In a rubber-track undercarriage, a yoke pushes the idler wheel forward to keep the track taut. This part is the yoke's rear cross member, between the tensioning ram and the two arms.

Datum: the idler's axle, which lies across the machine.
- Arms: 10 mm thick, 70 mm high, centred on the axle's height, inner faces 99 mm apart. They end at this part's front face.
- Ram: pushes from behind on an axis 16 mm above the axle, midway between the arms. It has an M24×2 stud 15 mm long and a 52 mm shoulder.
- Load: up to 24 kN of push when the spring recoils fully.
- The yoke slides lengthwise between beam sides 122 mm apart, under a lid 70 mm above the axle.
- Mud, water and grit.
- 120 a year.

The ram pushes in the middle and the arms resist at the sides, so this is a short beam in bending. I cut it from 15 mm S355 plate by laser, then drill and tap it in a jig; it is welded to the arms and painted with them.

The stud's 15 mm length matches the plate, so the whole thread is used. The plate is 120 mm wide, which leaves 1 mm to each beam side: the yoke is guided but free to slide. It reaches 35 mm below the axle, level with the arms, and 51 mm above it, so that the ram's hole has 35 mm from its centre to the nearer edge.

At full recoil each half carries 12 kN about 42 mm from the arm's middle, or 0.50 kNm. Across the hole the section is (86 − 24) × 15² / 6 = 2,325 mm³, which gives about 215 MPa against a yield of 355 MPa.

The model, in FreeCAD:

```python
"""Yoke back.

X runs across the machine, Y up and Z to the rear. The origin is at the axle's height, 149.5 behind the axle, in the middle of the plate's thickness.
"""

import FreeCAD as App
import Part
from FreeCAD import Vector

PLATE_T = 15  # thickness
LEG_HALF = 60
BRACKET_IN = LEG_HALF + 1
BEAM_IN = BRACKET_IN
YOKE_H = 70
RAM_M = 24
RAM_RISE = 16


def plate(x0, x1, y0, y1, r, thickness, *holes):
    """A flat plate about z = 0; each further argument is (diameter, places)."""
    flat = Part.makeBox(x1 - x0, y1 - y0, thickness, Vector(x0, y0, -thickness / 2))
    corners = [e for e in flat.Edges if abs(e.Vertexes[0].Z - e.Vertexes[-1].Z) > thickness / 2]
    flat = flat.makeFillet(r, corners)
    for diameter, places in holes:
        for x, y in places:
            flat = flat.cut(Part.makeCylinder(diameter / 2, thickness + 2, Vector(x, y, -thickness / 2 - 1)))
    return flat


result = plate(1 - BEAM_IN, BEAM_IN - 1, -YOKE_H / 2, YOKE_H / 2 + RAM_RISE, 2, PLATE_T, (RAM_M, [(0, RAM_RISE)]))
Part.show(result)
```
